A spraying drone stands on two skids of round tube, 18 mm outside. Each tube's end needs a foot that also closes it. Measure from the tube's end face.

- With a full tank the drone weighs 28 kg, shared by four feet. It may touch down at 0.7 m/s, on concrete, gravel or a pickup's bed.
- Clamps on the skid reach 11.75 mm from the tube's axis. They must stay at least 2 mm off flat ground.
- The nearest clamp begins 143 mm from the end face.
- The foot has to stay on when the drone slides forward or is dragged, yet be replaceable by hand.
- It meets mud, sun and farm chemicals.
- 8,000 a year.

Standing, each foot carries 28 x 9.81 / 4 = 69 N. Landing adds a knock, so the foot should be soft. EPDM rubber stands sun, water and most farm chemicals, and it needs no fastener if it is stretched on.

The bore is 17.2 mm, 0.8 mm under the tube, and grips it over 52 mm. That long hold resists dragging. The mouth is slightly flared, so the foot starts easily.

Outside it is 30 mm across. This puts the tube's axis 15 mm above the ground and keeps the clamps 3.25 mm clear. The full diameter runs back 30 mm from the tube's end, then tapers toward the mouth, so the edge does not catch when the skid slides backward.

A closed end 4 mm thick covers the tube, with an 8 mm radius to ride over stones. Two shallow grooves run round the tread. The rubber is pressed round a mandrel, from which it stretches off.

The model, in FreeCAD:

```python
"""Skid end."""

import math

import FreeCAD as App
import Part
from FreeCAD import Vector

STRETCH = 0.8  # rubber pieces are so much smaller than what they grip, or larger than what they plug
GEAR_TUBE = 18
SKID_Z = 15
SKID_END_L, SKID_END_WALL, SKID_END_KNEE, SKID_END_GROOVES = 58, 4, -30, (-11, -22)

r, bore, mouth = SKID_Z, (GEAR_TUBE - STRETCH) / 2, SKID_END_WALL - SKID_END_L
rounding = 8

# half section in the XZ plane, from the top face round to the rounded rim
points = [(r - rounding, SKID_END_WALL), (0, SKID_END_WALL), (0, 0), (bore, 0), (bore, mouth + 2), (bore + 1, mouth),
          (bore + 2.4, mouth), (r, SKID_END_KNEE), (r, SKID_END_WALL - rounding)]
outline = Part.makePolygon([Vector(x, 0, z) for x, z in points])
middle = rounding * (1 - math.sqrt(0.5))
rim = Part.Arc(Vector(r, 0, SKID_END_WALL - rounding),
               Vector(r - middle, 0, SKID_END_WALL - middle),
               Vector(r - rounding, 0, SKID_END_WALL)).toShape()
section = Part.Face(Part.Wire(outline.Edges + [rim]))
end = section.revolve(Vector(0, 0, 0), Vector(0, 0, 1), 360)

for z in SKID_END_GROOVES:
    end = end.cut(Part.makeTorus(r + 0.6, 1.3, Vector(0, 0, z)))

result = end
Part.show(result)
```
